Two posts guide the crossbar that lifts the six pistons of a small air pump. Design the post; four go into each machine, 2,000 a year.

- It stands in a reamed 8.00 mm hole through a plate 10 mm thick. Heights count from the plate's underside.
- A linear ball bush, 8 mm bore and 24 mm long, runs on it from the plate's top upward. The post must stop the bush's upper end at 61 mm.
- The pistons pull 34 mm away from the lifting screw. Their 100 N, or 180 N at most, therefore put 3.4 N m, or 6.1 N m, on the pair of posts.
- A cover limits the height to 65 mm.
- The crossbar must come off upward for service, with the posts left in place.

Balls run directly on the surface, so the post has to be hard: 100Cr6, turned from both ends, hardened and ground.

One nominal diameter serves both jobs. The lowest 10 mm is ground to 8.03 mm, a 0.03 mm press fit in the plate, and needs no screw or shoulder. The shank above is 7.99 mm, so the bush runs free. A chamfer at the foot starts it in the hole.

Each post takes half the moment. At the 180 N peak that is 3.05 N m on a section of π x 8³ / 32 = 50.3 mm³, or 61 MPa, which is little for hardened steel.

The end stop must come off to free the crossbar, so it is a clip. A groove 6 mm across and 0.75 mm wide starts at 61 mm and takes a 0.7 mm retaining clip. Above it 1.25 mm of post remains to back the clip. That makes the post 63 mm long, 2 mm under the limit.

The part in OpenSCAD (millimetres):

```openscad
// Guide post.

$fn = 96;

PUMP_BUSH_L = 24;
PUMP_BUSH_DROP = 1;
PLATE_T = 10;
PUMP_RANGE = [-1, 26];
TOWER_Z = 302;
POST_D = 8;
POST_L = 63;
CROSSBAR_Z = 314;
POST_CLIP_Z = CROSSBAR_Z - PUMP_BUSH_DROP + PUMP_BUSH_L + PUMP_RANGE[1];

POST_CLIP = [6, 12, 0.7];

// Its foot is 0.03 tight in the tower plate, its hardened shank 0.01 under size for the ball bushes.
module post_profile() {
    foot = POST_D / 2 + 0.015;
    shank = POST_D / 2 - 0.005;
    groove = POST_CLIP[0] / 2;
    low = POST_CLIP_Z - TOWER_Z;
    high = low + POST_CLIP[2] + 0.05;
    polygon([
        [0, 0],
        [foot - 0.4, 0],
        [foot, 1],
        [foot, PLATE_T],
        [shank, PLATE_T + 0.5],
        [shank, low],
        [groove, low],
        [groove, high],
        [shank, high],
        [shank, POST_L - 0.5],
        [shank - 0.5, POST_L],
        [0, POST_L]
    ]);
}

rotate_extrude() post_profile();
```
